- Where the mains cord leaves a machine's column cover, this part holds its cable gland. The sheet cover must come off to the rear with the cord still connected.
- Datum: the cord's axis, level, 59 mm above the top of a steel plinth that stays on the machine.
- Gland: M20 thread, 24 mm across flats, with a nut behind; cord 12 mm.
- The cover has a notch round the axis, 32 mm wide and open at the bottom, which ends 16 mm above the axis. The part must close it from inside.
- The cover's side wall is 31 mm from the axis.
- The plinth is an open frame, 6 mm thick. Its rim reaches only 3 mm in from the inner face of the cover's rear sheet.
- Load: a 150 N tug on the cord.
- Indoors, cardboard dust.
- 150 a year, one per machine.

If the gland sat in the cover, the cord would come away with it. So a separate plate stands on the plinth, welded there, and the cover's notch slides over the gland.

The plate is 58 mm wide and reaches 25 mm above the axis. It laps the notch by 13 mm on each side and 9 mm at the top, which closes it against dust. It stays 2 mm clear of the side wall.

A tug of 150 N, 59 mm above the weld, bends the foot with 8.9 N m. On a section of 58 x 5 mm that gives 37 MPa, low for S235. The 2 mm of the cover's sheet would see about 230 MPa.

The plate stands 0.5 mm inside the cover's rear sheet, so only 2.5 mm of its 5 mm rest on the plinth's rim. A bead on the outer face would foul the cover, except in the notch, and there it would lie at the very edge over which the tug tips the plate. The weld therefore runs inside, in the corner under the overhang, with a leg of 2.5 mm over at least 50 mm. The tug pulls on it with 8.9 N m / 2.5 mm = 3.5 kN, which is about 40 MPa in its throat of 1.8 mm, also low.

The plate is laser-cut with one hole of 20.3 mm for the gland, tumbled, and coated with the weldment.

The part in OpenSCAD (millimetres):

```openscad
// Gland plate. x runs across, y up from the floor and z out to the rear; the plinth's top is at y = 156, the cord's axis at x = 0, y = 215.

$fn = 96;

DECK_Z = 150;
PLINTH_T = 6;
CAB_Z = DECK_Z + PLINTH_T;
GLAND_Z = 215;
GLAND_D = 20;
GLAND_PLATE_T = 5;
GLAND_PLATE_W = 58;
eps = 0.01;

module block(x0, x1, y0, y1, z0, z1) {
    translate([x0, y0, z0])
        cube([x1 - x0, y1 - y0, z1 - z0]);
}

// Through holes in a plate of thickness t that lies on the XY plane.
module holes(d, points, t) {
    for (p = points)
        translate([p[0], p[1], -eps])
            cylinder(d = d, h = t + 2 * eps);
}

difference() {
    block(-GLAND_PLATE_W / 2, GLAND_PLATE_W / 2, CAB_Z, GLAND_Z + 25, 0, GLAND_PLATE_T);
    holes(GLAND_D + 0.3, [[0, GLAND_Z]], GLAND_PLATE_T);
}
```
